- The live, springy half of a lantern's switch; 3 V, 0.3 A.
- Plan positions are from the lantern's axis (x to the rear), heights from the table.
- Mount: insulating block 15 mm square, top at z = 54, centred at x = -27.5, y = -18.6, with two M2.5 threads at x = -31.25 and -23.75.
- Moving contact: upright 4 mm stud, top at z = 52.4. It slides from x = +4 (off) to x = -4 (on), at y = -18.6.
- On: firm, wiping contact. Off: at least 2 mm of air.
- A cable is soldered to the end away from the stud.
- Damp air; the metal floor at z = 44 is at the stud's potential and may be wet.
- One per lantern, 2,000 a year.

The strip must spring, conduct and take solder, so it is phosphor bronze, 0.4 mm thick and 7.5 mm wide, cut flat, formed and nickel plated against the damp.

It lies on the block and reaches out to the stud's "on" place, where it dips to a rounded nose at z = 51.4. The stud is 1 mm higher and lifts it. From the screw head to the nose is about 17 mm, so the lift gives 3 × 110,000 × 0.04 × 1/17.3³ = 2.5 N, at about 220 MPa in the strip.

Beyond the nose the end rises at 35°. Its tip is 0.8 mm above the stud's top, so the stud always runs under it and wipes the contact clean. The tip stops at x = -1, which leaves about 3 mm of air when the switch is off.

At the other end, 2.5 mm stands out past the block for the cable.

The part in CadQuery (millimetres):

```python
"""Switch strip."""

from math import cos, radians, sin, tan
import cadquery as cq

LEAF = 0.4
GAP = 0.2
FLOOR_Z = 44
SWITCH_THROW = 24
STUD_R = 19
STUD_TURN = 90 - SWITCH_THROW / 2
DECK_X = -27.5
DECK_H = 10
DECK_PITCH = 7.5
DECK_SCREW = 2.5
DECK_Z = FLOOR_Z + DECK_H
STRIP_W = 7.5
NOSE_DIP = 2.6
NOSE_SLOPE = radians(35)
NOSE_X, NOSE_Y = -STUD_R * cos(radians(STUD_TURN)), -STUD_R * sin(radians(STUD_TURN))
NOSE_Z = DECK_Z - NOSE_DIP - 1.5 * (1 / cos(NOSE_SLOPE) - 1)
SWITCH_STRIP = [(DECK_X - 10, DECK_Z), (NOSE_X - (DECK_Z - NOSE_Z) / tan(NOSE_SLOPE), DECK_Z, 1),
                (NOSE_X, NOSE_Z, 1.5), (NOSE_X + 3, NOSE_Z + 3 * tan(NOSE_SLOPE))]

# The upper side of the sheet, with the bend radii about the same centres
start, bend, nose, tip = SWITCH_STRIP
STRIP_TOP = [(start[0], start[1] + LEAF),
             (bend[0] + LEAF * tan(NOSE_SLOPE / 2), bend[1] + LEAF, bend[2] + LEAF),
             (nose[0], nose[1] + LEAF / cos(NOSE_SLOPE), nose[2] - LEAF),
             (tip[0] - LEAF * sin(NOSE_SLOPE), tip[1] + LEAF * cos(NOSE_SLOPE))]
corners = SWITCH_STRIP + STRIP_TOP[::-1]

leaf = (
    cq.Workplane("XZ", origin=(0, NOSE_Y, 0))
    .polyline([corner[:2] for corner in corners])
    .close()
    .extrude(STRIP_W / 2, both=True)
)
for x, z, radius in [corner for corner in corners if corner[2:]]:
    leaf = leaf.edges(cq.selectors.NearestToPointSelector((x, NOSE_Y, z))).fillet(radius)

# Deck screw holes
screws = (
    cq.Workplane("XY", origin=(DECK_X, NOSE_Y, DECK_Z - 1))
    .rarray(DECK_PITCH, 1, 2, 1)
    .circle((DECK_SCREW + GAP) / 2)
    .extrude(LEAF + 2)
)

result = leaf.cut(screws)
```
